Close the top of a small air cylinder and bring its air in. The working pressure is up to 7 bar, switched on and off for each bead of glue.

Take the cylinder's upper rim as datum, z upwards. Outside it has an M42 × 1.5 thread from z −19 to 0. At z −22, below a thread relief, there is a square shoulder 43 mm in diameter. A flat rubber gasket, 34 × 42 mm and 2.4 mm thick, lies on the rim. The gasket should be squeezed by about a sixth, whoever tightens the cap.

The air fitting has a G1/8 thread 6 mm long and stands upright on the centre line. The cap is seen by customers. 200 a year, used indoors.

To make the gasket's squeeze independent of the fitter, the cap bottoms on the cylinder's shoulder. Inside it is 24 mm deep, and the rim stands 22 mm above the shoulder. That leaves 2.0 mm for a 2.4 mm gasket, a squeeze of one sixth.

The cap is round throughout, so it is turned from a 6061-T6 slug: first the top with its port, then the open end. It is 47 mm across and 32 mm high, and is polished.

At worst the pressure reaches the gasket's outer edge: 0.7 × 1,385 mm² = 970 N. The weakest ring is at the thread relief, 42.5 mm inside, with 316 mm² of metal, or 3 N/mm². The walls could be thinner for strength.

The roof is 8 mm thick, which holds the fitting's whole 6 mm thread. The relief below it, 3 mm long, gives the threading tool room to run out before the gasket's seat.

CAD program (CadQuery, mm):

```python
"""Barrel cap. The cylinder's upper rim, the brief's datum, is at z = 528 here."""

import cadquery as cq

G18 = 9.73
THREAD_D = 42
RELIEF_L = 3
CAP_D = 47
CAP_LOW = 506
CAP_TOP = 538
CAP_ROOF = 530

r, t = CAP_D / 2, THREAD_D / 2
result = (
    cq.Workplane("XZ")
    .polyline([
        (t, CAP_LOW), (r - 0.5, CAP_LOW), (r, CAP_LOW + 0.5),
        (r, CAP_TOP - 1), (r - 1, CAP_TOP),
        (G18 / 2, CAP_TOP), (G18 / 2, CAP_ROOF),  # G1/8 port
        (t + 0.25, CAP_ROOF), (t + 0.25, CAP_ROOF - RELIEF_L), (t, CAP_ROOF - RELIEF_L),
    ])
    .close()
    .revolve(360, (0, 0), (0, 1))
)
```
